- Rib at the inner end of a drone's left aileron; it also seats the hinge rod. 50 a year.
- Datum: wing root's leading edge; x outboard, y aft, z up. Aileron bay starts at x 746.
- Skins' inner faces at x 746: curves in units of c = 269.3 mm from y 33.2. Upper Bézier (0,0) (0,.04) (.06,.1) (.26,.115) (.5,.11) (.7,.066); lower (0,0) (0,−.022) (.06,−.0374) (.22,−.031); both then straight to (1,0). Per mm outboard, the chord shrinks 0.146 mm and the leading edge runs 0.043 mm aft.
- Skins are polycarbonate, cut away 9 mm around the hinge.
- Spar: 18 mm tube at y 110, z 6.
- Leads passing through: the aileron servo's, 3 mm, at y 198, z 9; the tip lamp's, 2 mm, at y 81, z 9.
- Hinge rod: 3 mm, through (746, 253.3, 4.4), running 4.2° forward going outboard. It is pushed in from the tip and must stop here.
- Load: up to about 115 N at the hinge, if the aileron's servo stalls; surfaces reach 50 °C.

A flat-cut rib could follow the skins, but it couldn't hold a slanted blind bore. Printing in PA12 gives rib and hinge seat in one piece.

The rib is about 7 mm thick, a broad land for bonding the thin skins. Its edge follows the wing's taper and stays 0.2 mm inside them, room for a flexible bond, since nylon and polycarbonate grow differently in the sun.

Round the hinge stands a 17 mm boss. It is deeper than the wing there, and the cut-out in the skins lets it through. The 3.2 mm bore follows the hinge line for about 6 mm and ends blind, so the rod stops against nylon. At 115 N the rod presses on its seat with 115 / (3 × 6) = 6.4 MPa, which nylon stands.

The spar hole is 18.2 mm for glue. Two windows, ahead of and behind the spar, let the leads through, save weight and leave 6 mm of rim along the skins.

The part in build123d (millimetres):

```python
"""Hinge rib left."""

from functools import cache
from build123d import *

GLUE = 0.1
RIB_BOND = 0.2
CHORD, TIP_CHORD, TIP_SWEEP = 385, 180, 61
PANEL = 1404
SKIN = 0.8
LAND = 6
UPPER = ((0, 0), (0, 0.04), (0.06, 0.1), (0.26, 0.115), (0.5, 0.11), (0.7, 0.066))  # nose curve; straight from there on
LOWER = ((0, 0), (0, 0.022), (0.06, 0.0374), (0.22, 0.031))
OUTER_SPAR = (110, 6, 18)
AILERON_IN = 746
AILERON_OUT = 1345
AILERON_HINGE = 0.8
HINGE_RIB = 8
HINGE_BORE = 3.2
ADD = Mode.ADD
CUT = Mode.SUBTRACT
ON_BASE = (Align.CENTER, Align.CENTER, Align.MIN)


def rod(d, a, b, mode=ADD):
    a, b = Vector(a), Vector(b)
    with Locations(Plane(a, z_dir=b - a)):
        Cylinder(d / 2, (b - a).length, align=ON_BASE, mode=mode)


def bore(d, a, b):
    rod(d, a, b, CUT)


def prism(points, plane, start, end, mode=ADD, r=0):
    with BuildSketch(plane.offset(start)) as outline:
        Polygon(*points, align=None)
        if r:
            fillet(outline.vertices(), r)
    extrude(outline.sketch, end - start, dir=plane.z_dir, mode=mode)


def solve(f, lo, hi):
    """Where f changes sign between lo and hi."""
    for _ in range(40):
        mid = (lo + hi) / 2
        lo, hi = (mid, hi) if (f(mid) > 0) == (f(lo) > 0) else (lo, mid)
    return (lo + hi) / 2


def spline(points, tangents=None, steps=None):
    return Edge.make_spline([Vector(p) for p in points], tangents, parameters=steps or list(range(len(points))), scale=False)


def lines(*points):
    return [Edge.make_line(a, b) for a, b in zip(points, points[1:])]


def bezier(shape, t):
    while len(shape) > 1:
        shape = [(a[0] + t * (b[0] - a[0]), a[1] + t * (b[1] - a[1])) for a, b in zip(shape, shape[1:])]
    return Vector(*shape[0])


class Foil:
    """A panel's sections. Offsets count outward from the inside of its skin."""

    def __init__(self, upper, lower, chord, taper=0.0, sweep=0.0):
        self.shape, self.root, self.taper, self.sweep = {1: upper, -1: lower}, chord, taper, sweep

    def chord(self, x):
        return self.root - self.taper * x

    def nose(self, x):
        return self.sweep * x

    def at(self, x, fraction):
        return self.nose(x) + fraction * self.chord(x)

    def height(self, x, y, side):
        shape, c = self.shape[side], self.chord(x) - SKIN - LAND
        s = (y - self.nose(x) - SKIN) / c
        if s >= shape[-1][0]:
            return side * c * shape[-1][1] * (1 - s) / (1 - shape[-1][0])
        return side * c * bezier(shape, solve(lambda t: bezier(shape, t).X - s, 0, 1)).Y

    def flank(self, x, side, off, stop=None):
        shape, c, y0 = self.shape[side], self.chord(x) - SKIN - LAND, self.nose(x) + SKIN
        rates = [(b[0] - a[0], b[1] - a[1]) for a, b in zip(shape, shape[1:])]
        points, steps = [], 12
        for k in range(steps + 1):
            p, t = bezier(shape, k / steps) * c, bezier(rates, k / steps).normalized()
            points.append(Vector(x, y0 + p.X - off * t.Y, side * (p.Y + off * t.X)))
        ends = [Vector(0, r[0], side * r[1]) * (c * len(rates) / steps) for r in (rates[0], rates[-1])]
        last = points[-1]
        end = Vector(x, y0 + c, side * off) if stop is None else Vector(x, stop, last.Z + (stop - last.Y) * ends[1].Z / ends[1].Y)
        return [spline(points, ends), Edge.make_line(last, end)], points[0], end

    def skin(self, x, side, outside=SKIN, inside=0.0):
        (outer, a, b), (inner, c, d), end = self.flank(x, side, outside), self.flank(x, side, inside, self.at(x, 0.92) if inside else None), self.at(x, 1)
        return Wire([*outer, *lines(b, (x, end, side * outside), (x, end, 0), *([(x, d.Y, 0)] if inside else []), d), *inner, *lines(c, a)])

    def outside(self, x, off=SKIN):
        (upper, _, a), (lower, _, b), end = self.flank(x, 1, off), self.flank(x, -1, off), self.at(x, 1)
        return Wire([*upper, *lines(a, (x, end, off), (x, end, -off), b), *lower])

    def inside(self, x, off=-GLUE, stop=None):
        stop = stop or self.at(x, 0.93)
        (upper, _, a), (lower, _, b) = self.flank(x, 1, off, stop), self.flank(x, -1, off, stop)
        return Wire([*upper, *lines(a, b), *lower])


def ruled(*wires):
    return Solid.make_loft(list(wires), ruled=True)


OUTER = Foil(UPPER, LOWER, CHORD, (CHORD - TIP_CHORD) / PANEL, TIP_SWEEP / PANEL)


def aileron_hinge(x):
    """The hinge point at x, and the radius of the aileron's nose there."""
    y = OUTER.at(x, AILERON_HINGE)
    top, bottom = OUTER.height(x, y, 1), OUTER.height(x, y, -1)
    return Vector(x, y, (top + bottom) / 2), (top - bottom) / 2 + SKIN - 0.1


HINGE_IN, HINGE_OUT = aileron_hinge(AILERON_IN)[0], aileron_hinge(AILERON_OUT)[0]
HINGE_WAY = (HINGE_OUT - HINGE_IN).normalized()


def tube_hole(tube, x0, x1, play=2 * GLUE):
    y, z, d = tube
    bore(d + play, (x0, y, z), (x1, y, z))


def rib_window(foil, x, y0, y1, x0, x1, web=6):
    """A lightening hole between y0 and y1 that leaves web above and below."""
    points = [(y, foil.height(x, y, side) - side * web) for y, side in ((y0, -1), (y1, -1), (y1, 1), (y0, 1))]
    low = min(points[2][1] - points[1][1], points[3][1] - points[0][1])
    prism(points, Plane.YZ, x0, x1, CUT, r=min(6, low / 2 - 1))


def hinge_boss(x0, x1, r):
    a, b = aileron_hinge(x0)[0], aileron_hinge(x1)[0]
    rod(2 * r, (x0, b.Y, b.Z) if x0 < AILERON_IN else a, (x1, b.Y, b.Z) if x0 < AILERON_IN else (x1, a.Y, a.Z))


@cache
def make_hinge_rib_left():
    x0, x1 = AILERON_IN - HINGE_RIB, AILERON_IN - GLUE
    with BuildPart() as p:
        add(ruled(OUTER.inside(x0 + 1, -RIB_BOND), OUTER.inside(x1, -RIB_BOND)))
        hinge_boss(x0, x1, 8.5)
        tube_hole(OUTER_SPAR, x0, x1 + 1)
        rib_window(OUTER, x1, 130, OUTER.at(x1, 0.65), x0, x1 + 1)
        rib_window(OUTER, x1, OUTER.at(x1, 0.08), 92, x0, x1 + 1)
        bore(HINGE_BORE, HINGE_IN - HINGE_WAY * 6.2, HINGE_IN + HINGE_WAY * 2)
    return p.part


result = make_hinge_rib_left()
```
